Please design a hollow bevel pinion for a robot's wrist. Distances are in mm behind the point where its axis crosses that of its mate, at 90° and 1 to 1.

A tubular shaft, 24 across with a 4 mm key, drives it. The shaft reaches from 161 to 122 and has to slide as the arm warms. The pinion runs in two bearings, 35 × 47 × 7, from 50 to 64, which go on from the rear. Ahead of 42 its room is 78.5 across.

A second shaft turns inside it at another speed. That one brings a coupling 27 across (76 to 117) and two bearings, 30 outside (69 to 76) and 32 outside (37 to 46). Its own gear has a hub 30 across from 35 to 27, where its wider head begins.

Peak torque is 33 N m, at up to about 2,000 rpm, in grease. 400 a year.

Two things squeeze this part: bearings of 35 mm bore outside, and another shaft's 30 mm bearing inside. The shank between them is 34.4 mm across with a 30 mm bore, a wall of 2.2 mm. At 33 N m it sees only 10 MPa.

The teeth are module 3, 24 of them, 75.4 mm over the tips, which leaves 1.5 mm all round. They are about 10 mm long, and the peak load of 1,000 N bends them with roughly 110 MPa. The front ends at 27.5, half a millimetre behind the inner gear's head.

The blank is turned from 16MnCr5, the teeth are gashed on a mill, and the part is case-hardened. Its seats and flanks are then ground, since hardening distorts so thin a shank, and the pair is lapped together.

At the rear, 39 mm of 24 mm bore with a keyway let the drive shaft slide.

The part in CadQuery (millimetres):

```python
"""Bend bevel pinion."""

import math
import cadquery as cq

LEAD = 0.5  # lead-in chamfer
GRIP, FLOAT = 0.012, 0.03  # on a bearing's shaft (k5) and off its housing (N7); on a housing in which the ring slides or is bonded (G7)
KEY = {4: (4, 2)}  # DIN 6885, by width: height, depth in the shaft; the tubes' 4 mm keys lie half in the hub
BEVEL_MODULE, BEND_BEVEL, BACKLASH = 3, (24, 27.5), 0.06  # each gear gives half of a mesh's backlash
BEND_SEAT = 24
SHANK_END = -158
SHANK_STEP = -119


def keyway_top(bore, width):
    return bore / 2 + KEY[width][0] - KEY[width][1] + 0.3


def involute(angle):
    return math.tan(angle) - angle


def half_tooth(module, teeth, r):
    """Half the angle that a 20 degree involute tooth takes at radius r."""
    pitch_r, pressure = module * teeth / 2, math.radians(20)
    return (math.pi * module / 2 - BACKLASH) / (2 * pitch_r) + involute(pressure) - involute(math.acos(min(1, pitch_r * math.cos(pressure) / r)))


def on_cone(teeth, height, across=0):
    """A point at the large end of a mitre gear, above its pitch cone. The apex is the origin, and the gear lies below it."""
    r = BEVEL_MODULE * teeth / 2
    return cq.Vector(r + height / math.sqrt(2), across, -r + height / math.sqrt(2))


def bevel_flank(teeth):
    """Height and half width of a stub tooth's gap at the large end, from root to tip."""
    virtual = teeth * math.sqrt(2)
    pitch_r, flank = BEVEL_MODULE * virtual / 2, []
    for share in (-0.6, -0.3, 0, 0.3, 0.6, 1):
        r = pitch_r + share * BEVEL_MODULE
        angle = math.pi / virtual - half_tooth(BEVEL_MODULE, virtual, r)
        flank.append((r * math.cos(angle) - pitch_r, r * math.sin(angle)))
    return [(-BEVEL_MODULE, flank[0][1] - 0.15), *flank]


def bevel_head(gear):
    """The blank of a mitre gear, from its back over the tips to its front."""
    teeth, front = gear
    back, tip = on_cone(teeth, -3 * math.sqrt(2)), on_cone(teeth, 0.8 * BEVEL_MODULE)
    return [(back.x, back.z), (tip.x, tip.z), (tip.x * front / -tip.z, -front)]


def bevel_gaps(gear):
    """The gaps between straight bevel teeth; one gap lies on +x."""
    teeth, flank = gear[0], bevel_flank(gear[0])
    section = [on_cone(teeth, h, -w) for h, w in flank[::-1]] + [on_cone(teeth, h, w) for h, w in flank]
    space = cq.Solid.makeLoft([cq.Wire.makePolygon([p * k for p in section], close=True) for k in (0.55, 1.1)], True)
    return cq.Compound.makeCompound(
        [space.moved(cq.Location((0, 0, 0), (0, 0, 1), k * 360 / teeth)) for k in range(teeth)]
    )


shank_r, bearing_r, collar_r = 34.4 / 2, (35 + GRIP) / 2, 38.5 / 2
seat_r, bore_r, mouth_r = BEND_SEAT / 2, (30 + FLOAT) / 2, (32 + FLOAT) / 2
front = -BEND_BEVEL[1]

outside = [
    (shank_r - LEAD, SHANK_END), (shank_r, SHANK_END + LEAD), (shank_r, -66),
    (bearing_r, -66), (bearing_r, -50),
    (collar_r - LEAD, -50), (collar_r, -50 + LEAD), (collar_r, -39),
    *bevel_head(BEND_BEVEL),
]
inside = [
    (mouth_r + LEAD, front), (mouth_r, front - LEAD), (mouth_r, -46),
    (bore_r, -46), (bore_r, SHANK_STEP),
    (seat_r + LEAD, SHANK_STEP), (seat_r, SHANK_STEP - LEAD),
    (seat_r, SHANK_END + LEAD), (seat_r + LEAD, SHANK_END),
]
blank = cq.Workplane("XZ").polyline(outside + inside).close().revolve(360, (0, 0, 0), (0, 1, 0))

# the hub's keyway, on its +x side
top = keyway_top(BEND_SEAT, 4)
keyway = (
    cq.Workplane("XY", origin=(0, 0, SHANK_END))
    .center(top / 2, 0)
    .rect(top, 4)
    .extrude(100)
)

result = blank.cut(keyway).cut(bevel_gaps(BEND_BEVEL), clean=False)
```
